- Support the battery's socket in a drone's tail room, over the power board.
- Datum: the body's centre; y runs to the tail.
- It stands on four posts with M4 threads at (±44, 194) and (±78, 261), and should brace them.
- Socket: 60 x 26 mm, centred at (0, 210), with M4 threads in its base at x ±22.
- Two pillars with M4 threads at (±57, 220) stand on it and hold the canopy down.
- A signal hub, 60 x 30, is taped on at (0, 264).
- Two battery leads, 11.5 mm thick, go down at (±30, 296). Both their ends are already connected when the plate is fitted. Grommets for 25 mm holes protect them.
- The tail arm's signal lead goes down behind the hub, on the centre line.
- The battery well's wall ends just ahead of y 190.
- The battery rests on the body; the socket takes only the push of its seal and contacts.
- 2,000 a year.

Because the thick leads are connected at both ends first, they can't be threaded through closed holes. That decides the shape: each 25 mm hole opens to the rear edge through a 14 mm slit. The lead slides in sideways, and its grommet is closed round it afterwards.

It is a flat plate of 5052 aluminium, 3 mm thick and laser-cut, so slits and holes cost no tooling. Metal also ties the four posts together better than a plastic tray would.

The plate starts at y 190, behind the well's wall, and widens from 132 to 172 mm to reach the rear posts. Socket and pillars are screwed from below through 4.5 mm holes, close to the front posts, where the plate bends least.

A notch 16 mm wide, from y 292 to the rear edge, lets the signal lead drop behind the hub. Outer corners are rounded by 4 mm, and the edges tumbled to spare the insulation.

The part in build123d (millimetres):

```python
"""Socket plate."""

from build123d import *

DECK_POSTS = [(48, -313.3), (119, -270.7), (70, -212.5)]
PLATE_POSTS = [(44, 194), (78, 261)]
LEAD_HOLE = 25
SHELF_T = 3
PILLAR_AT = (57, 220)
SOCKET_Y = 210


def outline(points, radius=0):
    """A flat sketch through the points, facing +Z, with rounded corners."""
    turn = sum(a[0] * b[1] - a[1] * b[0] for a, b in zip(points, points[1:] + points[:1]))
    face = Face(Wire.make_polygon(points if turn > 0 else points[::-1]))
    return face.fillet_2d(radius, face.vertices()) if radius else face


def oblong(x0, x1, y0, y1, radius=0):
    return outline([(x0, y0), (x1, y0), (x1, y1), (x0, y1)], radius)


def both(half):
    """The right half of a plan, completed by its mirror image."""
    return half + [(-p[0], *p[1:]) for p in half[::-1] if p[0]]


def shelf_posts(half=DECK_POSTS + PLATE_POSTS):
    return [(s * x, y) for x, y in half for s in (1, -1)]


PLATE_PLAN = [(66, 190), (86, 250), (86, 272), (50, 314)]
PLATE_R = 4
SOCKET_SCREWS = [(s * 22, SOCKET_Y) for s in (1, -1)]
MAIN_WAY, MAIN_SLIT, TAIL_NOTCH = (30, 296), 14, (16, 292)


def shelf(plan, screws, openings):
    with BuildPart() as plate:
        with BuildSketch():
            add(outline(both(plan), PLATE_R))
            add(openings, mode=Mode.SUBTRACT)
            with Locations(*screws):
                Circle(2.25, mode=Mode.SUBTRACT)
        extrude(amount=SHELF_T)
    return plate.part


def round_hole(x, y, d):
    return Face(Wire.make_circle(d / 2, Plane((x, y))))


end, (notch, start) = PLATE_PLAN[-1][1] + 1, TAIL_NOTCH
ways = [opening for x, y in shelf_posts([MAIN_WAY]) for opening in (round_hole(x, y, LEAD_HOLE), oblong(x - MAIN_SLIT / 2, x + MAIN_SLIT / 2, y, end))]

result = shelf(PLATE_PLAN, shelf_posts([*PLATE_POSTS, PILLAR_AT]) + SOCKET_SCREWS, ways + [oblong(-notch / 2, notch / 2, start, end + PLATE_R, PLATE_R)])
```
